This shaft turns one wheel of a four-wheeled robot; four are needed a year, for dry rooms. Positions are in mm from its driven end. Two bearings with 8 mm bores sit at 57.5 to 62.5 and 123 to 128, and the wheel is centred between them at 92.75. A belt pulley starts at the end, with its belt centred at 7. Five parts with 8 mm bores are held by radial M4 screws at 18, 27.5, 68.4, 117.1 and 157; the last of them ends at 161. The wheel carries 59 N. At stall the belt pulls with 90 N and brings 1.35 N m. Everything has to slide on from the ends by hand.

Belt pull governs the strength, because the pulley overhangs the first bearing. At stall the bending there is 90 N x 53 mm = 4.8 N m, or 95 MPa in an 8 mm shaft; the flat just beyond that bearing sees about the same. The wheel's weight adds only about 1 N m, midway between the bearings.

Stainless steel 303 carries this, turns easily and doesn't rust under the sliding parts. The shaft is turned to 161 mm and ground to 7.99 mm over its whole length. One plain diameter lets every part pass from either end, and 0.4 mm chamfers lead them on.

Five flats, each 6 mm long and about 0.5 mm deep, lie under the screws. They give the screws a hold against turning, and any burr stays below the ground surface, so the parts still come off. All five face the same way and are milled in one setting. None lies under a bearing.

The part in CadQuery (millimetres):

```python
"""Axle."""

import cadquery as cq

HEAD = 18
WALL = 1.5
POST_WIDTH = HEAD + WALL  # width of the frame posts that hold the bearings
WIDTH = 500
CORNER_X, INNER_X = WIDTH / 2 - WALL - POST_WIDTH / 2, 145.75
WHEEL_X = (CORNER_X + INNER_X) / 2
BOSS_WIDTH = 28.7
AXLE_D, AXLE_PLAY, AXLE_FLAT, FLAT_LENGTH = 8, 0.01, 3.5, 6
HOLDER_TAIL = 3.5
HUB_SCREW_AT = 10
END_COLLAR, INNER_COLLAR, COLLAR_GAP = (18, 8), (20, 10), 0.5
END_COLLAR_X = CORNER_X + POST_WIDTH / 2 + HOLDER_TAIL + COLLAR_GAP + END_COLLAR[1] / 2
INNER_COLLAR_X = INNER_X - POST_WIDTH / 2 - HOLDER_TAIL - COLLAR_GAP - INNER_COLLAR[1] / 2
BREAK = 0.4  # lead-in on the shaft's ends
BELT_X = 106.5
PULLEY_WIDTH = 14
WHEEL_PULLEY_HUB = (21, 8)
AXLE_FROM, AXLE_TO = BELT_X - PULLEY_WIDTH / 2, END_COLLAR_X + END_COLLAR[1] / 2
PULLEY_SCREW_X = BELT_X + (PULLEY_WIDTH + WHEEL_PULLEY_HUB[1]) / 2
HUB_SCREW_X = tuple(WHEEL_X + side * (BOSS_WIDTH / 2 + HUB_SCREW_AT) for side in (-1, 1))
FLATS = tuple(x - AXLE_FROM for x in (PULLEY_SCREW_X, INNER_COLLAR_X, *HUB_SCREW_X, END_COLLAR_X - 0.5))

flats = (
    cq.Workplane("XY")
    .pushPoints([(AXLE_FLAT, 0, z) for z in FLATS])
    .box(AXLE_D, AXLE_D, FLAT_LENGTH, centered=(False, True, True))
)

axle = (
    cq.Workplane("XY")
    .circle((AXLE_D - AXLE_PLAY) / 2)
    .extrude(AXLE_TO - AXLE_FROM)
    .edges("%CIRCLE")
    .chamfer(BREAK)
    .cut(flats)
)

result = axle
```
